When a robot's arm leans too far back, a buffer on the arm must land on a fixed stop on the turret. Positions are from the shoulder's axis, and from the outer side face of the turret's cheek.

- Mounting face: vertical, flat ductile iron, 127 mm behind the axis. It is 64 mm wide and reaches from 16 to 155 mm below the axis. From 55 mm below the axis down, the iron behind is at least 28 mm thick and may be drilled.
- The buffer's flat side lies 32 mm from the arm's centre line. It spans 151 to 189 mm from the axis, and 6 to 32 mm in from the cheek's outer side.
- Contact must come between 87° and 90° of backward lean.
- Load: 25 kN downward, from the drive's peak torque plus the arm's weight. The stop must not shift.
- 400 arms a year, one stop each.

The stop is a short bracket under a heavy downward blow, so a solid piece of C45 flat bar does the job. It is sawn to size, drilled and blackened.

The block is 25 mm wide, 90 mm high and stands out 50 mm. Its top lies 31 mm below the axis, so the buffer touches at about 89.6°. They overlap from 24 to 50 mm out from the mounting face, so the load acts about 37 mm out. The moment is 25 kN × 37 mm = 925 Nm, and the 90 mm height gives the screws leverage against it. Two M10 screws, 39 and 65 mm above the lower edge, share it; the upper one takes about 10.5 kN.

Friction alone would not surely hold 25 kN, so a 12 mm dowel goes in below the screws. Carrying everything, it would see 25,000 / 113 = 221 MPa in shear, which a hardened pin bears. The screw heads are sunk 10 mm.

The model, in FreeCAD:

```python
"""Stop block. The origin is the middle of its mounting face, 76 mm below the shoulder's axis and 20 mm in from the cheek's outer side.
x points to that outer side, y up, and z out from the face."""

import FreeCAD as App
import Part
from FreeCAD import Vector

CLEARANCE = {3: 3.4, 4: 4.5, 5: 5.5, 6: 6.6, 8: 9, 10: 11, 12: 13.5, 14: 15.5, 16: 17.5}  # ISO 273
COUNTERBORE = {3: 6.5, 4: 8, 5: 10, 6: 11, 8: 14.5, 10: 18, 12: 22}


def drilled(d, mouth, end, at):
    """Like holes along z, from mouth up to end."""
    return [Part.makeCylinder(d / 2, end - mouth, Vector(x, y, mouth)) for x, y in at]


STOP_BLOCK = (25, 90, 50)
STOP_SCREWS, STOP_SCREWS_AT = 10, [(0, -6), (0, 20)]
STOP_DOWEL, STOP_DOWEL_AT = (12, 30), [(0, -28)]

wide, high, thick = STOP_BLOCK
seat = thick - 10
ream_end = STOP_DOWEL[1] / 2 + 1

holes = [
    *drilled(COUNTERBORE[STOP_SCREWS], seat, thick, STOP_SCREWS_AT),
    *drilled(CLEARANCE[STOP_SCREWS], 0, seat, STOP_SCREWS_AT),
    *drilled(STOP_DOWEL[0], 0, ream_end, STOP_DOWEL_AT),
    # The drill that goes before a reamer, and where it ends.
    *drilled(STOP_DOWEL[0] - 0.2, 0, ream_end + 0.6, STOP_DOWEL_AT),
]

piece = Part.makeBox(wide, high, thick, Vector(-wide / 2, -high / 2, 0))
for hole in holes:
    piece = piece.cut(hole)

result = piece.removeSplitter()
Part.show(result)
```
